This arm joins a quadcopter's hub to one motor; 8,000 are needed a year, and x runs outward along it from the aircraft's centre, z up from its underside. Two hub plates clamp it out to x = 87 with M3 bolts at x = 55 and 74, y = ±9.5, and 4 mm dowels pressed in at x = 44 and 82 locate it; a payload hangs on an M4 screw from below at x = 63, and a leg's collar closes on a section 16 wide and 8 high from x = 227 to 243. The motor, 49 mm across, stands on top at x = 280 on four M4 x 10 screws on a 30 mm circle, at 45 degrees to the arm, with 6 mm of thread in its base and a 9 mm washer and screw hanging 2.4 mm below it, and it lifts with up to 65 N and needs guarding from knocks.

At 8 mm thick, a bar 16 mm wide meets the collar, so the question is whether it is strong enough. It narrows to 16 mm just outside the hub plates: 65 N x 187 mm / 171 mm3 is 71 MPa, far below what 7075 bears.

I rout it from plate. The pocket, the payload's thread and the dowel chamfers all face down, so one set-up cuts everything and the motor holes stay true to the dowels.

The root widens to 28 mm to hold two rows of bolts. At the outer end the bar spreads into a motor pad. A pocket from below leaves a 4 mm floor, which suits the 10 mm screws and their 6 mm of thread, and saves weight. A 2 mm rim keeps the pad stiff. The 12 mm centre bore clears the washer and screw.

Past the motor the arm runs to a point about 44 mm from the axis, 19 mm beyond the motor's edge, so it takes a knock first. A window lightens that tip.

The model, in CadQuery:

```python
"""Arm."""

import math
import cadquery as cq

REACH = 280  # centre to motor
ARM_T = 8
ARM_W = 16
ROOT_START, ROOT_TIP_W, ROOT_FULL, ROOT_W, ROOT_END, NECK_START = 38, 12, 50, 28, 79, 92
ROOT_BOLTS, ROOT_BOLT_Y = (55, 74), 9.5
DOWELS = (44, 82)
DOWEL_D = 4
DOWEL_PRESS_D = 3.98
PAYLOAD_AT, PAYLOAD_THREAD, M4_CORE = 63, 6, 3.3  # an M4 hole under each root takes the payload's carrier
PAD_START, PAD_EAR, PAD_EAR_Y, PAD_WAIST, PAD_TIP = 252, 13, 19, 15.5, 48
PAD_WINDOW = (22, 8, 37)  # base, half width and apex, from the motor's axis
PAD_BORE = 12  # clears the shaft's screw
PAD_POCKET, PAD_FLOOR, PAD_RIM, PAD_POCKET_R = (-22, 19.5), 4, 2, 4.5  # from below
M3_CLEAR = 3.4
M4_CLEAR = 4.5
MOTOR_PCD = 30  # four M4
LEAD_IN = 0.3


def both_sides(half):
    """An outline that is symmetric about x, from its corners on the +y side."""
    return half + [(x, -y, r) for x, y, r in reversed(half) if y]


def outline(corners):
    """A closed wire through corners (x, y, radius)."""
    points, runs = [cq.Vector(x, y) for x, y, _ in corners], []
    for k, (p, (_, _, r)) in enumerate(zip(points, corners)):
        back, on = (points[k - 1] - p).normalized(), (points[(k + 1) % len(points)] - p).normalized()
        half = back.getAngle(on) / 2
        cut = r / math.tan(half)
        runs.append((p + back * cut, p + (back + on).normalized() * (r / math.sin(half) - r), p + on * cut))
    start = runs[-1][2]
    path = cq.Workplane("XY").moveTo(start.x, start.y)
    for a, m, b in runs:
        path = path.lineTo(a.x, a.y).threePointArc(m, b)
    return path.close()


ROOT_HOLES = [(x, side * ROOT_BOLT_Y) for x in ROOT_BOLTS for side in (-1, 1)]
DOWEL_HOLES = [(x, 0) for x in DOWELS]


def arm_outline():
    return outline(both_sides([
        (ROOT_START, ROOT_TIP_W / 2, 3), (ROOT_FULL, ROOT_W / 2, 6), (ROOT_END, ROOT_W / 2, 8), (NECK_START, ARM_W / 2, 4), (PAD_START, ARM_W / 2, 7),
        (REACH - PAD_EAR, PAD_EAR_Y, 9), (REACH, PAD_WAIST, 10), (REACH + PAD_EAR, PAD_EAR_Y, 9), (REACH + PAD_TIP, 0, 4)]))


def pad_pocket():
    start, end = (REACH + x for x in PAD_POCKET)
    span = cq.Workplane("XY", origin=((start + end) / 2, 0, 0)).box(end - start, 2 * PAD_EAR_Y, 2 * ARM_T)
    return (
        arm_outline()
        .offset2D(-PAD_RIM)
        .extrude(ARM_T - PAD_FLOOR)
        .intersect(span)
        .edges("|Z")
        .edges("<X or >X")
        .fillet(PAD_POCKET_R)
    )


base, half, apex = PAD_WINDOW
window = outline(both_sides([(REACH + base, half, 2.5), (REACH + apex, 0, 2.5)])).extrude(ARM_T)

arm = arm_outline().extrude(ARM_T).cut(window).cut(pad_pocket())
arm = (
    arm.faces(">Z").workplane(origin=(0, 0, 0))
    .pushPoints(ROOT_HOLES).hole(M3_CLEAR)
)
arm = (
    arm.faces("<Z").workplane(origin=(0, 0, 0))
    .pushPoints(DOWEL_HOLES).cskHole(DOWEL_PRESS_D, DOWEL_D + 2 * LEAD_IN, 90)
    .pushPoints([(PAYLOAD_AT, 0)]).hole(4, PAYLOAD_THREAD)  # M4
    .pushPoints([(PAYLOAD_AT, 0)]).hole(M4_CORE)
)
arm = (
    arm.faces(">Z").workplane(origin=(REACH, 0, 0))
    .pushPoints([(0, 0)]).hole(PAD_BORE)
    .polarArray(MOTOR_PCD / 2, 45, 360, 4).hole(M4_CLEAR)
)

result = arm
```
